A drone's satellite antenna stands on a thin mast that folds forward for transport. This piece is the mast's base on the top plate, where three M3 nuts sit evenly on a 22 mm circle, one of them straight aft. The mast ends in a tongue 4 mm thick that turns on a 3 mm cross pin 14 mm above the plate. The tongue's lower end and its front face are each 4 mm from the pin's centre, and the corner between them is rounded about the pin; the first wants a stop when the mast is upright, the second when it is folded. Beyond 8 mm from the pin the mast is round and 8 mm thick. A threaded collar of 12 mm diameter on the mast comes down to 19 mm above the plate and must jam there by hand. The antenna, 160 mm above the pin, may be knocked with 19 N. Outdoor use; 150 a year.

A flange with a post suits the lathe, and at this load 6061 is enough. The flange is 31 mm across and 3 mm thick, with room for three screw heads round the post. The post is 12 mm, to match the collar, and ends at 19 mm, where the collar jams.

A slot 4.1 mm wide runs through fore and aft. Its floor is at 10 mm, 4 mm below the pin, so the same floor stops the tongue upright and folded. The post's top corner is √(6² + 5²) = 7.8 mm from the pin, just inside the 8 mm where the mast turns round, so it can swing past.

A 19 N knock gives about 2.9 N m at the collar. Rocking fore and aft on the post's 5.5 mm edge, which beside the slot is only √(5.5² − 2.05²) = 5.1 mm out, that pulls the pin up with some 575 N, or 11 MPa of shear in the metal above it. The pin's bore is reamed to 2.98 mm, so the pin stays put and the tongue turns.

The model, in build123d:

```python
"""Mast foot."""

from math import cos, radians, sin
from build123d import *

CLEAR = {2: 2.2, 2.5: 2.7, 3: 3.4, 4: 4.5, 5: 5.3, 8: 8.4}
LEAD_IN = 0.5
FOOT_D = 31
FOOT_T = 3
FOOT_POST = (12, 19)
FOOT_PCD = 22
MAST_PIVOT_Z = 14
TONGUE_W = 4
KNUCKLE_D = 8
MAST_PIN_D = 3
BASE_UP = (Align.CENTER, Align.CENTER, Align.MIN)


def polar(r, angle):
    return r * cos(radians(angle)), r * sin(radians(angle))


def outline(points):
    """A polygon whose corners are (x, y) or (x, y, radius)."""
    with BuildSketch(mode=Mode.PRIVATE) as sketch:
        with BuildLine():
            Polyline([p[:2] for p in points], close=True)
        make_face()
        for p in points:
            if len(p) > 2:
                fillet(sketch.vertices().sort_by_distance((p[0], p[1], 0))[0], p[2])
    return sketch.sketch


def revolved(points):
    """The body of revolution of a half section (r, z)."""
    with BuildPart(mode=Mode.PRIVATE) as part:
        revolve(Plane.XZ * outline(points), Axis.Z)
    return part.part


FOOT_HOLES = [polar(FOOT_PCD / 2, a) for a in (60, 180, 300)]
FOOT = [(FOOT_POST[0] / 2 - LEAD_IN, FOOT_POST[1]), (FOOT_POST[0] / 2, FOOT_POST[1] - LEAD_IN), (FOOT_POST[0] / 2, FOOT_T), (FOOT_D / 2 - LEAD_IN, FOOT_T),
        (FOOT_D / 2, FOOT_T - LEAD_IN), (FOOT_D / 2, 0)]

with BuildPart() as part:
    add(revolved([(0, FOOT_POST[1]), *FOOT, (0, 0)]))
    with Locations((0, 0, MAST_PIVOT_Z - KNUCKLE_D / 2)):
        Box(FOOT_D, TONGUE_W + 0.1, FOOT_POST[1], align=BASE_UP, mode=Mode.SUBTRACT)
    with Locations((0, 0, MAST_PIVOT_Z)):
        Cylinder((MAST_PIN_D - 0.02) / 2, FOOT_D, rotation=(90, 0, 0), mode=Mode.SUBTRACT)
    with Locations(*[(x, y, FOOT_T) for x, y in FOOT_HOLES]):
        Hole(CLEAR[3] / 2, FOOT_T)

result = part.part
```
